- Keeps cables and falling dust off the processor on a floor robot's main board. That area is x -65 to 38, y 106 to 122, with parts up to 5 mm high.
- Datum: the board's top face, z 0; x and y are the robot's own.
- The board's 2.9 mm screws at (0, 98) and (±32, 135) may hold it too.
- Two push buttons at x ±12, y 127 are 9.5 mm high and are pressed from above by 5 mm plungers.
- Sockets to leave free: a row at y 98 with centres at x -20, 20 and 34; one at (0, 144), 10 wide; one from x 44 at y 119.
- Cables cross overhead from z 12. Two screw heads, 4.2 mm across, come down to z 10.1 at (±40, 138).
- It must not short anything on the board.
- 200,000 a year.

Metal could short the board, so this is a moulding. Clear PC lets the line see the board with the shield in place.

It is a shallow lid, 1.2 mm thick, with its top at z 9.4, below the cables and 0.7 mm under the two screw heads. A skirt of 2.8 mm stiffens the edge and ends well above the board, so air can pass underneath.

Three cups reach down to the board and stand on it. The board's own screws sit at the bottom of them, so the shield adds no screw, and 9.5 mm screws still reach.

The outline follows the sockets. It stops at y 104, ahead of the row at y 98, with a tongue between two sockets for the middle screw, and it steps back to y 139 round the socket at the nose. An oblong opening, 34 x 10 mm, leaves both buttons and their plungers free. Its edge lies at y 122, where the processor's area ends; an opening of 35 x 11 mm would bare 0.5 mm of that area. The plungers have 2.5 mm all round.

All of it draws straight up and down, so the mould needs no slide. But the middle cup stands only 0.2 mm from the skirt at the tongue's end, and a sliver of steel between them would break. So a web 5 mm wide and as deep as the skirt fills that gap; the steel beside it is at least 1 mm thick.

CAD program (OpenSCAD, mm):

```openscad
// Board shield. z is the robot's own: the board's top face lies at 53.6.

$fn = 96;
eps = 0.01;

WALL = 2;
DRAFT = 0.6;
CLEAR = 3.2;  // for 2.9 thread-forming screws
BUTTON_Y = 127;
BUTTON_X = 12;
BOARD_Z = 52;
BOARD_T = 1.6;
SHIELD_SCREWS = [[0, 98], [32, 135], [-32, 135]];

seat = BOARD_Z + BOARD_T;
top = 63;
skirt = 2.8;
skin = 1.2;
cup_seat = seat + WALL;
cup_bore = 6;
cup_wall = 1;

function lean(height) = abs(height) * tan(DRAFT);

cup_mouth = cup_bore + 2 * lean(top - cup_seat);

module oblong(at, w, h) {
    hull()
        for (side = [-1, 1])
            translate([at[0] + side * (w - h) / 2, at[1]])
                circle(d = h);
}

// Rounds outer and inner corners alike.
module rounded(r) {
    offset(r = -r) offset(delta = r)
        offset(r = r) offset(delta = -r)
            children();
}

module shield_plan(inset = 0) {
    rounded(1.5)
        offset(delta = -inset)
            polygon([
                [-72, 104], [-8, 104], [-8, 92.5], [8, 92.5], [8, 104], [42, 104],
                [42, 142.5], [9, 142.5], [9, 139], [-9, 139], [-9, 142.5], [-42, 142.5],
                [-42, 124], [-72, 124]
            ]);
}

// Drafted cups from the top to a seat that a screw passes through.
module cup_body() {
    wide = cup_mouth + 2 * cup_wall;
    height = top - 0.5 - seat;
    translate([0, 0, seat])
        cylinder(h = height, d1 = wide - 2 * lean(height), d2 = wide);
}

module cup_cut() {
    height = top - cup_seat + eps;
    translate([0, 0, cup_seat])
        cylinder(h = height, d1 = cup_bore, d2 = cup_bore + 2 * lean(height));
    translate([0, 0, seat - eps])
        cylinder(h = WALL + 2 * eps, d = CLEAR);
}

difference() {
    union() {
        difference() {
            translate([0, 0, top - skirt])
                linear_extrude(skirt)
                    shield_plan();
            translate([0, 0, top - skirt - eps])
                linear_extrude(skirt - skin + eps)
                    shield_plan(skin);
        }
        // a web fills the narrow gap between the skirt and the middle cup, whose bore is cut after it
        translate([-2.5, 93, top - skirt])
            cube([5, 5, skirt]);
        for (at = SHIELD_SCREWS)
            translate(at)
                cup_body();
    }
    for (at = SHIELD_SCREWS)
        translate(at)
            cup_cut();
    translate([0, 0, top - 2])
        linear_extrude(2 + eps)
            oblong([0, BUTTON_Y], 2 * BUTTON_X + 10, 10);
}
```
